- Stands free on the bench beside a chemical reactor and holds the waste line's filter upright.
- Datum, mm: the middle of the footprint; z from the bench; the reactor lies toward −x.
- Waste comes in from above through a 3.2 mm tube with a 1/4-28 flat-bottom fitting, nut Ø8.
- The filter is a cartridge, Ø14 × 58, with a 1/4-28 thread at its lower end. Waste flows up through it.
- A splash guard is fixed to the face at x = +38 by two 4.2 mm tapping screws, at y = ±12, z = 14.
- Footprint: 90 × 70 at most, guard included.
- DMF and piperidine waste at up to 125 kPa.
- It must not slide about when the hoses are touched.
- 300 a year.

A solid block does three jobs here: manifold, filter holder and foot. PP resists the waste, and at 300 a year it is milled from plate without a mould.

- **Size.** 76 × 54 × 30 mm, with its underside 6 mm above the bench. Four tapped M4 holes on 64 × 42 mm take suction feet, 6 mm high when pressed down and set wide against tipping.
- **Flow.** Two 1/4-28 ports in the top, 20 mm apart, leave 9 mm between nut and cartridge. Each has a 2 mm passage down to a 4 mm cross passage at z = 22.
- **Cross passage.** It is drilled from the −x end, and that mouth is a third 1/4-28 port. A standard plug closes it, and taking the plug out lets the passage be cleaned.
- **Guard.** Two 3.2 mm pilots, 13 mm deep, take the tapping screws.

The block weighs only about 0.11 kg, and the stand with guard and filter about 0.16 kg, or 1.6 N. On plain rubber feet (friction 0.8) it slides at 1.3 N, and at the top of the cartridge, z = 94, a push of 1.6 × 21 / 94 = 0.4 N tips it. On those it would not stay put when a hose is touched. So it stands on Ø20 suction feet with M4 × 8 studs; they cover 84 × 62 mm. With only 20 kPa of suction each holds 6 N on a smooth bench; sliding then takes 0.8 × (4 × 6 + 1.6), or about 20 N, and tipping about 6 N. That is to be tried with the hoses on.

CAD program (CadQuery, mm):

```python
"""Stand block."""

import cadquery as cq

DOWN = (0, 0, -1)
RIGHT = (1, 0, 0)
LEFT = (-1, 0, 0)
BACK = (0, 1, 0)
BOTH = (-1, 1)
PITCH = {3: 0.5, 4: 0.7, 5: 0.8}
TAPPING_PILOT = 3.2
PORT_D = 6.35
PORT_CORE = 5.45
PORT_THREAD = 5.6
PORT_DEPTH = 7
WIDE_PASSAGE = 2
STAND = (76, 54, 30)
STAND_FOOT = 6
STAND_R = 4
STAND_IN, STAND_OUT, STAND_PASSAGE_Z, GUARD_BOLT_Y, GUARD_BOLT_Z, STAND_FEET = (-28, -14), (-8, -14), 22, 12, 14, (64, 42)


def corners(width, depth):
    return [(s * width / 2, t * depth / 2) for s in BOTH for t in BOTH]


def holes(plane, points, diameter, depth):
    """Round holes that go down from plane."""
    return cq.Workplane(plane).pushPoints(points).circle(diameter / 2).extrude(-depth)


def tapped(plane, points, d, depth):
    """Blind tapped holes that go down from plane, drilled three pitches deeper."""
    core = holes(plane, points, d - PITCH[d], depth + 3 * PITCH[d])
    return core.union(holes(plane, points, d, depth))


def port(plane, points, passage, depth):
    """1/4-28 ports that go down from plane, and the passages in their floors."""
    return (
        holes(plane, points, passage, depth)
        .union(holes(plane, points, PORT_CORE, PORT_DEPTH))
        .union(holes(plane, points, PORT_D, PORT_THREAD))
    )


def level(z):
    return cq.Plane.named("XY", origin=(0, 0, z))


def facing_right(x):
    """Sketches on it read (y, z)."""
    return cq.Plane.named("YZ", origin=(x, 0, 0))


STAND_TOP, STAND_PASSAGE, GUARD_PILOT, STAND_TAP = STAND_FOOT + STAND[2], 4, 13, 9.5
STAND_CROSS = STAND[0] / 2 + STAND_OUT[0] + 2
STAND_PLUG = cq.Plane(origin=(-STAND[0] / 2, STAND_IN[1], STAND_PASSAGE_Z), xDir=BACK, normal=LEFT)
STAND_UNDERSIDE = cq.Plane(origin=(0, 0, STAND_FOOT), xDir=RIGHT, normal=DOWN)


def make_stand_block():
    """The M4 holes in its underside take suction feet: it is too light to stay put on plain ones."""
    return (
        cq.Workplane(level(STAND_FOOT))
        .rect(*STAND[:2])
        .extrude(STAND[2])
        .edges("|Z")
        .fillet(STAND_R)
        .cut(port(level(STAND_TOP), [STAND_IN, STAND_OUT], WIDE_PASSAGE, STAND_TOP - STAND_PASSAGE_Z))
        .cut(port(STAND_PLUG, [(0, 0)], STAND_PASSAGE, STAND_CROSS))
        .cut(holes(facing_right(STAND[0] / 2), [(s * GUARD_BOLT_Y, GUARD_BOLT_Z) for s in BOTH], TAPPING_PILOT, GUARD_PILOT))
        .cut(tapped(STAND_UNDERSIDE, corners(*STAND_FEET), 4, STAND_TAP))
    )


result = make_stand_block()
```
